- Lower half of a 600 g quadcopter's body; it carries arms, boards, lamp and legs.
- Datum: body centre in the arm plane, z up, front at -y. Upper shell meets it at z 0, screws at (±29.5, ±26.5); its battery bay, 45 wide, hangs in at the front to z -16.4, and a well in its floor to -18.6.
- Four 9 mm arm tubes, 30° from x, through (0, ±22.3), starting 31.5 along; 11 mm necks at 39.9 to 41.5; clamp screws 35 along, ±6.8 across. Each presses its inner end down with 23 N once its neck bears, and with up to 82 N before that.
- A 3 mm square bar crosses at y 0, top at z 0.
- Power board 46 x 64, underside z -23, screws (±19, ±18). Carrier screws (±20.5, 37), z -6.
- Underneath, z -28: heat sink with 11.4 mm central spigot, three screws on radius 17 at 90, 210 and 330° from x; leg screws (±17.6, ±30.4), (±22.6, ±24.2).
- Front: igniter on two screws at x ±9.6, z -23.9, y -40; USB-C port at z -24.6.
- Rain IPX3; 10,000 a year; one mould slide at most.

Everything in the body hangs on this piece, so it is one acetal moulding that takes thread-forming screws directly. Walls are 1.4 mm, drafted to open upward.

Two ribs under each tube form its cradle. The inner one keeps a 2 mm key that stops the tube turning. At about 1.2 mm thick, with 7 mm of the tube's width bearing beside the key, it sees about 82 / (1.2 x 7) = 10 MPa.

Posts rise from the belly to the power board, and sloped ribs beside the board lead it down. The igniter's two pegs and the port's window face forward, so the single slide at the front forms them all.

Each leg screw has a spigot 3.6 mm across and 0.8 mm high round it, which places the leg and takes the shear off the screw. Against rain, a low lip stands inside the upper shell's rim, and four 1.8 mm holes drain the belly.

CAD program (build123d, mm):

```python
"""Lower shell."""

import math
from functools import cache
from build123d import *

ROTOR_X, ROTOR_Y = 89.5, 74
ARM_ANGLE = 30
ARM_ROOT = ROTOR_Y - ROTOR_X * math.tan(math.radians(ARM_ANGLE))
CORNERS = [(1, -1), (1, 1), (-1, 1), (-1, -1)]  # front right, rear right, rear left, front left
DRAFT = 1
PILOT = 1.35
BOSS = 4
SPIGOT_D = 3.6
SPIGOT_H = 0.8
WALL = 1.4
BELLY, DECK = -28, 20.5
RIM = [(27.6, 0), (29, 14), (35.5, 26.5), (41.3, 36.5), (42.5, 47), (33.5, 51.4), (22, 50.6), (11, 50), (0, 50)]
LOWER_ROWS = [
    (0, RIM),
    (-5, [(27.4, 0), (28.5, 14), (34.5, 26), (40.3, 35.8), (41, 46), (32.5, 50.5), (21.5, 49), (11, 48), (0, 48)]),
    (-10, [(27.2, 0), (27.8, 13.5), (31, 24.5), (35, 33.5), (35, 42), (28.5, 44.8), (19.5, 43), (10, 42), (0, 42)]),
    (-15, [(27, 0), (27.3, 13), (28.5, 23), (30.5, 30.5), (29.5, 36), (24, 37.5), (17, 36.2), (8.5, 35.6), (0, 35.6)]),
    (-21, [(26.8, 0), (26.9, 11.5), (27.4, 20.5), (27.6, 27.5), (25.4, 32.8), (20.8, 35), (14.5, 35.3), (7.5, 35.3), (0, 35.3)]),
    (BELLY, [(26.5, 0), (26.5, 11), (26.6, 19.5), (26.4, 26.5), (24, 31.8), (19.5, 34.3), (13.5, 34.9), (7, 35), (0, 35)]),
]
UPPER_ROWS = [
    (0, RIM),
    (5, [(27.3, 0), (28.5, 14), (34.5, 26), (40.3, 35.8), (41, 46), (32.5, 50.6), (21.5, 49.8), (11, 49.3), (0, 49.3)]),
    (10, [(26.7, 0), (27.3, 13.5), (30.5, 24.5), (34.6, 33.5), (35, 42.3), (28.8, 46.8), (19.5, 47.6), (10, 47.6), (0, 47.6)]),
    (15, [(25.3, 0), (25.5, 12.5), (26.7, 22.5), (28.6, 31), (28.5, 39), (24, 43.6), (16.5, 45), (8, 45.2), (0, 45.2)]),
    (DECK, [(22.8, 0), (22.8, 11), (22.8, 20.5), (22.8, 29), (21.8, 36), (18.3, 39.8), (12.5, 41), (6, 41.2), (0, 41.2)]),
]  # the tail repeats the front
EDGE_R = 1.5
LIP, LIP_H = 0.65, 1  # the upper shell laps over the lower against rain
SOCKET_END = 41.5  # along the arm
SHELL_SCREW = (29.5, 26.5)
SPRUE_Y, SPRUE_PAD = 9.4, 4.4  # pad for the sprue, over the heat sink
DRAIN, DRAIN_D = (23.1, 3.7), 1.8  # through the belly into a slot of the heat sink
TUBE_D = 9
TUBE_FROM = 31.5
GLUE = 0.1
NECK_SEAT = 11.05
NECK_L = 1.6
CLAMP_AT = 35
CLAMP_L = 6.4
CLAMP_SCREWS, CLAMP_GAP, CRADLE_RIB = [(CLAMP_AT, -6.8), (CLAMP_AT, 6.8)], 0.3, 1.3
KEY_W, KEY_L, KEY_H = 2, 2, 0.9  # in a notch at each end of the tube: it keeps the rotor upright and the bore free
ROD = 3
LEG_SCREWS = [(17.6, 30.4), (22.6, 24.2)]
PACK_W = 42
PACK_FOOT = -15
POWER_Z = -23
POWER_SIZE = (46, 64, 6)
POWER_SCREWS = [(19 * x, 18 * y) for x, y in CORNERS]
BOARD_GUIDES, GUIDE_TOP = [(POWER_SIZE[0] / 2, 9, 0), (15, POWER_SIZE[1] / 2, 90)], -17  # ribs that lead the board onto the lamp's header
CARRIER_Z = -6
CARRIER_SCREWS = [(-20.5, 37), (20.5, 37)]
SINK_SPIGOT = 11.4
LAMP_SCREW_R, LAMP_SCREW_ANGLES = 17, (90, 210, 330)
PORT_Z = POWER_Z - 1.63
PORT_W = 8.94
PORT_H = 3.26
PORT_MOUTH = -33.3
PEG_X, PEG_Z, PEG_END = 9.6, -23.9, -40
PLUG_BACK = -35.4


def polar(r, angle, about=(0, 0)):
    return about[0] + r * math.cos(math.radians(angle)), about[1] + r * math.sin(math.radians(angle))


def lean(height, angle=DRAFT):
    return abs(height) * math.tan(math.radians(angle))


def level(z):
    return Plane.XY.offset(z)


def across(y):
    """The plane at y, drawn in x and z; its normal points to the front."""
    return Plane.XZ.offset(-y)


def pin(d, z0, z1, draft=0):
    """A round post or hole on the z axis, d across at z0 and narrowing toward z1."""
    start = Plane((0, 0, z0), z_dir=(0, 0, z1 - z0))
    if draft:
        return Solid.make_cone(d / 2, d / 2 - lean(z1 - z0, draft), abs(z1 - z0), start)
    return Solid.make_cylinder(d / 2, abs(z1 - z0), start)


def rod(d, x0, x1):
    return Solid.make_cylinder(d / 2, x1 - x0, Plane.YZ.offset(x0))


def block(x0, x1, y0, y1, z0, z1):
    return Solid.make_box(x1 - x0, y1 - y0, z1 - z0, Plane((x0, y0, z0)))


def tapered(w, l, r, y, z0, z1, draft, inset=0):
    """A rounded block centred on y, w by l at z0 and narrowing toward z1."""
    with BuildPart() as body:
        for z, less in ((z0, inset), (z1, inset + lean(z1 - z0, draft))):
            with BuildSketch(level(z)), Locations((0, y)):
                RectangleRounded(w - 2 * less, l - 2 * less, r - less)
        loft(ruled=True)
    return body.part


def spigot(z):
    """It hangs from a face at z."""
    return pin(SPIGOT_D, z, z - SPIGOT_H, 3)


def bar(a, b, width):
    """A flat bar with round ends, from a to b."""
    with BuildSketch() as sketch:
        SlotCenterPoint(((a[0] + b[0]) / 2, (a[1] + b[1]) / 2), b, width)
    return sketch.sketch


def heading(x, y):
    return math.degrees(math.atan2(y * math.sin(math.radians(ARM_ANGLE)), x * math.cos(math.radians(ARM_ANGLE))))


ARMS = [Location((0, y * ARM_ROOT, 0), (0, 0, heading(x, y))) for x, y in CORNERS]  # x runs out along the arm
LAMP_SCREWS = [polar(LAMP_SCREW_R, a) for a in LAMP_SCREW_ANGLES]
PEGS = [(-PEG_X, PEG_Z), (PEG_X, PEG_Z)]


def all_corners(points):
    return [(x * p[0], y * p[1]) for x, y in CORNERS for p in points]


def plan(z, quarter):
    """The points of a whole plan outline, from its quarter."""
    half = quarter[:-1] + [(-x, y) for x, y in quarter[:0:-1]]
    return [Vector(x, y, z) for x, y in half] + [Vector(-x, -y, z) for x, y in half]


def outline(points):
    return Wire([Edge.make_spline(points, periodic=True, parameters=list(range(len(points) + 1)))])


def outward(points):
    """The level outward normal at each point of a plan."""
    return [(points[(k + 1) % len(points)] - points[k - 1]).cross(Vector(0, 0, 1)).normalized() for k in range(len(points))]


@cache
def skin(side, wall=0):
    """The body above (1) or below (-1) the arm plane, or the room that lies a wall inside it."""
    plans = [plan(*row) for row in (UPPER_ROWS if side > 0 else LOWER_ROWS)]
    for _ in range(2):  # eased twice, so that the surface never bulges against its draft
        plans = [plans[0], *([p + (q - p) * t for p, q in zip(a, b)] for a, b in zip(plans, plans[1:]) for t in (0.25, 0.75)), plans[-1]]
    plans = [plans[0], *plans[3:-3], plans[-1]]
    sections = []
    for before, here, after in zip([plans[0], *plans], plans, [*plans[1:], plans[-1]]):
        slopes = [n.dot(b - a) / (b.Z - a.Z) for n, a, b in zip(outward(here), before, after)]
        sections.append(outline([p - n * wall * math.hypot(1, s) for p, n, s in zip(here, outward(here), slopes)]))
    with BuildPart() as body:
        add(Solid.make_loft(sections))
        if wall:
            split(bisect_by=level(DECK - wall if side > 0 else BELLY + wall), keep=Keep.BOTTOM if side > 0 else Keep.TOP)
        else:
            fillet(body.faces().filter_by(Plane.XY).sort_by(Axis.Z)[-1 if side > 0 else 0].edges(), EDGE_R)
        with Locations(*ARMS):
            add(socket_end(side, wall), mode=Mode.SUBTRACT)
    return body.part


def socket_end(side, wall):
    """What lies beyond the flat end of an arm socket."""
    with BuildPart() as beyond:
        with BuildSketch(Plane.XZ):
            Polygon(*((SOCKET_END - wall - lean(20, DRAFT / 2) * t, side * 20 * t) for t in (-1, 1)), (60, side * 20), (60, -side * 20), align=None)
        extrude(amount=20, both=True)
    return beyond.part


def lip(outer, inner, z0, z1):
    """A band along the rim, between two distances from its outside; it stops short of the collars and the battery."""
    rim = plan(z0, RIM)
    faces = [Face(outline([p - n * d for p, n in zip(rim, outward(rim))])) for d in (outer, inner)]
    with BuildPart() as band:
        extrude(faces[0], z1 - z0, dir=(0, 0, 1))
        extrude(faces[1], z1 - z0, dir=(0, 0, 1), mode=Mode.SUBTRACT)
        with Locations(*ARMS):
            add(block(SOCKET_END - 3 - outer + inner / 2, 60, -20, 20, -5, 5), mode=Mode.SUBTRACT)
        add(block(-25, 25, -60, -30, -5, 5), mode=Mode.SUBTRACT)
    return band.part


def arm_key(x0, x1, play=0):
    """Lies in the tube's lower wall."""
    return block(x0, x1, -(KEY_W + play) / 2, (KEY_W + play) / 2, -TUBE_D, KEY_H - TUBE_D / 2 + 10 * play)


def arm_seat():
    """The room of an arm tube and its collar's neck."""
    with BuildPart() as seat:
        add(rod(TUBE_D, TUBE_FROM - 0.5, SOCKET_END))
        add(arm_key(TUBE_FROM - 1, TUBE_FROM + KEY_L), mode=Mode.SUBTRACT)
        add(rod(NECK_SEAT, SOCKET_END - NECK_L - 0.5, SOCKET_END + 1))
    return seat.part


def board_guide():
    """A rib beside the power board's edge at x = 0, with a slope that leads the board in."""
    with BuildPart() as rib:
        with BuildSketch(Plane.XZ):
            Polygon((0.05, BELLY), (3.5, BELLY), (3.5, GUIDE_TOP), (1.3, GUIDE_TOP), (0.2, GUIDE_TOP - 2.2), align=None)
        extrude(amount=1, both=True)
        add(tapered(10, 1.1, 0.2, 0, BELLY, GUIDE_TOP, DRAFT / 2), mode=Mode.INTERSECT)
    return rib.part


def port_window(y0, y1):
    with BuildPart() as window:
        with BuildSketch(across(y0)), Locations((0, PORT_Z)):
            SlotOverall(PORT_W, PORT_H - 0.3)
        extrude(amount=y0 - y1)
    return window.part


def bay_notch():
    return tapered(PACK_W + 2 * WALL + 0.6, 60, 2, -55, 1, PACK_FOOT - WALL - 0.3, DRAFT)


def rod_slot():
    return block(-70, 70, -(ROD + GLUE) / 2, (ROD + GLUE) / 2, -ROD, 1)


with BuildPart() as room:
    add(skin(-1, WALL))
    with Locations(*POWER_SCREWS, *LAMP_SCREWS):
        add(pin(BOSS + 0.2, BELLY, POWER_Z, DRAFT), mode=Mode.SUBTRACT)
    for x, y in all_corners(LEG_SCREWS):  # tied to the wall
        extrude(level(BELLY) * bar((x, y), (x * 1.15, y * 1.15), BOSS + 0.2), POWER_Z - BELLY, taper=DRAFT, mode=Mode.SUBTRACT)
    with Locations(*CARRIER_SCREWS):
        add(pin(BOSS + 0.4, -24, CARRIER_Z, DRAFT), mode=Mode.SUBTRACT)
    with Locations(*all_corners([SHELL_SCREW])):
        add(pin(BOSS + 0.8, -24, 0, DRAFT), mode=Mode.SUBTRACT)
    with Locations(*(Location((x * u, y * v, 0), (0, 0, turn * y if turn else 90 - 90 * x)) for u, v, turn in BOARD_GUIDES for x, y in CORNERS)):
        add(board_guide(), mode=Mode.SUBTRACT)
    with Locations(*ARMS):  # cradles: two ribs, and the bosses of the clamp
        with Locations((CLAMP_AT, 0)), GridLocations(CLAMP_L - CRADLE_RIB, 0, 2, 1):
            add(tapered(CRADLE_RIB + 0.1, 34, 0.5, 0, -18, -1, DRAFT / 2), mode=Mode.SUBTRACT)
        with Locations(*CLAMP_SCREWS):
            add(pin(BOSS + 0.8, -16, -CLAMP_GAP, DRAFT), mode=Mode.SUBTRACT)
with BuildPart() as shell:
    add(skin(-1))
    add(room.part, mode=Mode.SUBTRACT)
    add(lip(LIP + 0.2, WALL - 0.05, 0, LIP_H - 0.2))
    add(bay_notch(), mode=Mode.SUBTRACT)
    with Locations(*ARMS):
        add(arm_seat(), mode=Mode.SUBTRACT)
        with Locations(*CLAMP_SCREWS):
            add(pin(PILOT, 0, -6.6), mode=Mode.SUBTRACT)
    with Locations(*all_corners([SHELL_SCREW])):
        add(pin(PILOT, 0, -9), mode=Mode.SUBTRACT)
    with Locations((0, SPRUE_Y)):
        add(pin(SPRUE_PAD, BELLY, BELLY - SPIGOT_H, 10))
    with Locations(*all_corners([DRAIN])):
        add(pin(DRAIN_D, BELLY, BELLY + WALL), mode=Mode.SUBTRACT)
    add(rod_slot(), mode=Mode.SUBTRACT)
    with Locations(*POWER_SCREWS):
        add(pin(PILOT, POWER_Z, BELLY + 0.9), mode=Mode.SUBTRACT)
    with Locations(*all_corners(LEG_SCREWS)):
        add(spigot(BELLY))
        add(pin(PILOT, BELLY - SPIGOT_H, POWER_Z - 1), mode=Mode.SUBTRACT)
    with Locations(*LAMP_SCREWS):
        add(pin(PILOT, BELLY, POWER_Z), mode=Mode.SUBTRACT)
    with Locations(*CARRIER_SCREWS):
        add(pin(PILOT, CARRIER_Z, CARRIER_Z - 4.3), mode=Mode.SUBTRACT)
    add(pin(SINK_SPIGOT + 0.15, BELLY, BELLY + WALL), mode=Mode.SUBTRACT)
    with BuildSketch(across(PLUG_BACK + 0.8)), Locations(*PEGS):  # pegs that carry the igniter plug
        Circle(BOSS / 2)
    extrude(amount=PLUG_BACK + 0.8 - PEG_END, taper=DRAFT)
    with BuildSketch(across(PEG_END)), Locations(*PEGS):
        Circle(PILOT / 2)
    extrude(amount=-4.5, mode=Mode.SUBTRACT)
    add(port_window(PORT_MOUTH, PEG_END), mode=Mode.SUBTRACT)

result = shell.part
```
